Where a robot's arm meets its body, a white ball hides the joint, and this part is the half toward the body. Measured from the ball's centre, with x outward along the shoulder's axis, the arm's steel shaft is 19 mm across and ends in a 35 mm flange, whose inner face lies at x -26 and has two M3 threads 13.5 mm before and behind the axis. A fixed drum's face stands at x -44, and the turning ball must not rub on it. The outer half is a sphere of 90 mm that meets this one at x 0, with a lip 2 mm long on the inner 1.2 mm of its wall. The arm's two links leave downward, filling 40 x 31 mm, and the arm's own cover begins 35 mm below the centre. It carries no arm load, only the touch of hands; 300 a year.

A visible double-curved cover at 300 a year suits a moulding, in white ABS with 2.6 mm walls and 1 degree of draft. The skin continues the 90 mm sphere, and at the seam a rebate 2.3 deep takes the other half's lip with 0.1 of play.

A floor at x -26 lies flat against the flange's inner face. Two M3 screws hold it there, and a 19.6 hole clears the shaft. Toward the body, a neck 65 across closes the view of the shaft and stops at x -43, 1 mm short of the drum. It also opens the way for the screwdriver. Where ball, neck and floor meet, the inside corners have a radius of 1.3, half the wall.

Below, the sphere is cut off at 34, 1 mm above the arm's cover. There the hollow would end in a sharp feather edge, so it runs out in a short 53 mm bore. The links' corners pass at a radius of 25.3, which leaves 1.2.

The part in CadQuery (millimetres):

```python
"""Shoulder cup. The inner half of the ball, with its neck, and a floor that lies on the shaft's flange."""

import math
import cadquery as cq

CLEARANCE = {2.5: 2.9, 3: 3.4, 4: 4.5, 5: 5.5, 6: 6.6, 8: 9, 10: 11}  # ISO 273, medium
SEAM = 1
PLATE = 3
DRAFT = 1
SKIN = 2.6
LIP = 2
ROOT_R = SKIN / 2
REBATE = LIP + 0.3
SERVO_DEPTH = 34
SHOULDER_X = 283
DRUM_X = 239
BALL_R = 45
BALL_CUT = -34
BALL_NECK = 32.5
BALL_MOUTH = 53  # the ball's hollow runs out in a short bore, which leaves no feather edge
SHAFT_CIRCLE = 27
SHAFT_FLANGE = 6
LINK_X = -SERVO_DEPTH / 2 - PLATE


def tan(degrees):
    return math.tan(math.radians(degrees))


INWARD, OUTWARD = (-1, 0, 0), (1, 0, 0)  # on the left arm
BALL_FLOOR = LINK_X - SHAFT_FLANGE


def post(x, d, length, way):
    """A drafted boss or well that starts at d and widens along its way."""
    return cq.Workplane(obj=cq.Solid.makeCone(d / 2, d / 2 + length * tan(DRAFT), length, cq.Vector(x, 0, 0), cq.Vector(*way)))


def ball_body(inset, x):
    """The ball, cut off flat at x on its inner side."""
    r = BALL_R - inset
    return cq.Workplane("YZ").sphere(r, angle1=math.degrees(math.asin(x / r)))


def ball_waste():
    """Cut off below, where the arm leaves it."""
    return (
        cq.Workplane("XZ")
        .polyline([(0, BALL_CUT), (-2 * BALL_R, BALL_CUT + 2 * BALL_R * tan(DRAFT)), (-2 * BALL_R, -2 * BALL_R), (0, -2 * BALL_R)])
        .close()
        .extrude(2 * BALL_R, both=True)
    )


def ball_mouth():
    outer_side = cq.Workplane("XY", origin=(BALL_FLOOR, 0, BALL_CUT)).box(2 * BALL_R, 2 * BALL_R, 2 * BALL_R, centered=(False, True, True))
    return cq.Workplane("XY", origin=(0, 0, BALL_CUT)).circle(BALL_MOUTH / 2).extrude(SKIN, both=True).intersect(outer_side)


neck_x = DRUM_X + SEAM - SHOULDER_X
length = BALL_FLOOR - SKIN - neck_x

cup = (
    cq.Workplane("YZ")
    .sphere(BALL_R, angle1=-90, angle2=0)
    .union(post(neck_x, 2 * BALL_NECK, length, OUTWARD))
    .cut(ball_body(SKIN, BALL_FLOOR))
    .cut(ball_body(SKIN / 2, -REBATE))
    .cut(post(BALL_FLOOR - SKIN, 2 * (BALL_NECK - SKIN), 2 * length, INWARD))
)


def is_root(edge):
    box = edge.BoundingBox()
    return box.xlen < 0.1 and neck_x + 1 < box.center.x < BALL_FLOOR + 1


cup = cup.edges("%CIRCLE").filter(is_root).fillet(ROOT_R)  # where ball, neck and floor meet
cup = cup.cut(ball_waste())
cup = (
    cup.copyWorkplane(cq.Workplane("YZ"))
    .pushPoints([(0, 0)])
    .hole(19.6)
    .pushPoints([(side * SHAFT_CIRCLE / 2, 0) for side in (1, -1)])
    .hole(CLEARANCE[3])
    .cut(ball_mouth())
)

result = cup
```
